Once in each turn of a kilometre counter's wheel, this pinion must move the next wheel by 36°, and hold it still the rest of the time; 100,000 are needed a year. It turns on a 1.7 mm pin, 5.6 mm from the wheels' axis, and must clear a 4.4 mm sleeve on that axis, in a 3.3 mm space that starts at the first wheel's web, the datum. Up to 0.8 mm from the web the first wheel has a smooth inner rim of 7.87 mm radius with one tooth-wide notch; from 0.8 to 2.0 mm it has only two teeth, one on each side of the notch; and from 2.2 mm on the next wheel has 20 inner teeth of module 0.8 and 30° pressure angle, between 7.5 and 9 mm radius, with gaps 1.58 mm wide at the pitch circle.

Twenty teeth of module 0.8 have an 8 mm pitch radius. The pin lies at 5.6 mm, which leaves 2.4 mm, so the pinion has six teeth. A 36° step is two teeth of the next wheel, and so a third of a turn here.

Locking needs teeth that meet the rim, and driving needs teeth that don't. Every second tooth is therefore cut back by 1 mm at the web end. Between carries, two long teeth rest against the smooth rim with a short one between them, and the pinion can't turn. At the notch, the two driving teeth push it on while one long tooth passes through.

The teeth are 1.48 mm thick at the pitch circle, which leaves 0.1 mm of backlash. Tips reach 3.25 mm radius and stay inside the 9 mm roots. The bore is 1.8 mm and the length 3 mm, for 0.3 mm of float.

All steps face one way, so PA6 can be moulded wholly in one half of the tool, and no parting line crosses the teeth.

CAD program (OpenSCAD, mm):

```openscad
// Pinion. Every second tooth is long: two of these rest on the locking rim between carries.

$fn = 96;

PLAY = 0.2;
MODULE = 0.8;
LEAD = PI * MODULE;
WEB_TO = 2.8;
LOCK_TO = 3.6;
PINION_TEETH = 6;
PINION_ROOT = 1.75;
PINION_TIP = 3.25;
PINION_BORE = 1.8;
PINION_L = 3;
CARRY_PRESSURE = 30;
PINION_THICKENING = 0.22;

long_only = LOCK_TO - WEB_TO + PLAY;
eps = 0.01;

// Centre of the circle through three points.
function centre(a, b, c) =
    let (d = 2 * (a.x * (b.y - c.y) + b.x * (c.y - a.y) + c.x * (a.y - b.y)))
    [
        (a * a) * (b.y - c.y) + (b * b) * (c.y - a.y) + (c * c) * (a.y - b.y),
        (a * a) * (c.x - b.x) + (b * b) * (a.x - c.x) + (c * c) * (b.x - a.x)
    ] / d;

// Points of the minor arc from a through b to c, without c itself.
function arc(a, b, c, steps = 16) =
    let (
        o = centre(a, b, c),
        u = a - o,
        v = c - o,
        sweep = atan2(u.x * v.y - u.y * v.x, u * v)
    )
    [for (i = [0 : steps - 1])
        let (t = sweep * i / steps)
        o + [u.x * cos(t) - u.y * sin(t), u.x * sin(t) + u.y * cos(t)]];

// One involute tooth on the x axis.
module tooth(teeth, root, tip, thinning, pressure) {
    base = MODULE * teeth / 2 * cos(pressure);

    function inv(a) = tan(a) - a * PI / 180;
    function flank(r, side) =
        let (a = ((LEAD / 2 - thinning) / (MODULE * teeth)
                  + inv(pressure) - inv(acos(min(1, base / r)))) * 180 / PI)
        [r * cos(a), side * r * sin(a)];

    foot = max(root, base);
    middle = (foot + tip) / 2;

    polygon(concat(
        [[0, 0]],
        arc(flank(foot, -1), flank(middle, -1), flank(tip, -1)),
        arc(flank(tip, -1), [tip, 0], flank(tip, 1)),
        arc(flank(tip, 1), flank(middle, 1), flank(foot, 1)),
        [flank(foot, 1)]
    ));
}

module pinion() {
    difference() {
        union() {
            cylinder(r = PINION_ROOT, h = PINION_L);
            for (i = [0 : PINION_TEETH - 1]) {
                start = i % 2 == 1 ? 0 : long_only;
                rotate(i * 360 / PINION_TEETH)
                    translate([0, 0, start])
                        linear_extrude(PINION_L - start)
                            tooth(PINION_TEETH, PINION_ROOT, PINION_TIP,
                                  -PINION_THICKENING, CARRY_PRESSURE);
            }
        }
        // bore
        translate([0, 0, -eps])
            cylinder(d = PINION_BORE, h = PINION_L + 2 * eps);
    }
}

pinion();
```
